- Carries a cam's lift from a disconnector shaft outdoors to a locking rod inside a drive box.
- Datum: the shaft's axis. All distances run along the part's own line, which falls 3° toward the outside.
- Guides: two bronze bushes, bore 10 mm, at 76 to 82 and 162 to 168 mm.
- Cam end: a domed M8 cap nut, 15 mm high with 11 mm of thread, rides on the cam with its tip at 45 mm. The tip must be adjustable by 2 mm either way and is locked with a 4 mm nut.
- Inner end: butts against the locking rod at 181.3 mm.
- Motion: 5 mm inward and back; a spring returns it with 10 N. The cam's flank slopes at 45°.
- Rain reaches the outer half. It must never stick.
- 1,500 a year.

Forces are tiny, about 10 N along the line and as much sideways on the cam's flank. Free running in the wet decides the design, so this is a 304 bar in bronze.

It is turned from bright bar, threaded, and ground centreless to 9.95 mm. That leaves 0.05 mm in the 10 mm bushes. The bar runs from 52 to 181.3 mm, with a 1 mm chamfer at the inner end.

The outer end carries 18 mm of M8 thread, from 52 to 70 mm. With the cap's tip at 45 mm, 8 mm of its thread is engaged. It can go 3 mm further on, or 2 mm back and still hold 6 mm, and the lock nut fits behind it in either case.

The thread stops at 70 mm so that the first bush keeps its hold on the bar. The thread itself can't scrape the bronze: at 8 mm it clears the 10 mm bore by 1 mm all round. The full diameter starts at 73 mm, and at full stroke 4 mm of that bush is still in use. With the cap set 2 mm back, the bar can sit as much further in, and 2 mm is left. The second bush is in full use throughout.

The model, in OpenSCAD:

```openscad
// Tappet, drawn along z, with the shaft's axis at z = 0. The cap nut on its thread sets how far in the locking rod stands, and is then locked.

$fn = 96;

BLOCKING_D = 9.95;
BLOCKING_LIFT = 5;
LOBE_RIM = 50;
DOME_TIP = LOBE_RIM - BLOCKING_LIFT;
TAPPET_START = DOME_TIP + 7;
TAPPET_THREAD = 18;
BLOCKING_END = 181.3;

shoulder = TAPPET_START + TAPPET_THREAD + 2;

rotate_extrude()
    polygon([
        [0, TAPPET_START],
        [3.2, TAPPET_START],
        [4, TAPPET_START + 0.8],
        [4, shoulder],
        [BLOCKING_D / 2, shoulder + 1],
        [BLOCKING_D / 2, BLOCKING_END - 1],
        [BLOCKING_D / 2 - 1, BLOCKING_END],
        [0, BLOCKING_END]
    ]);
```
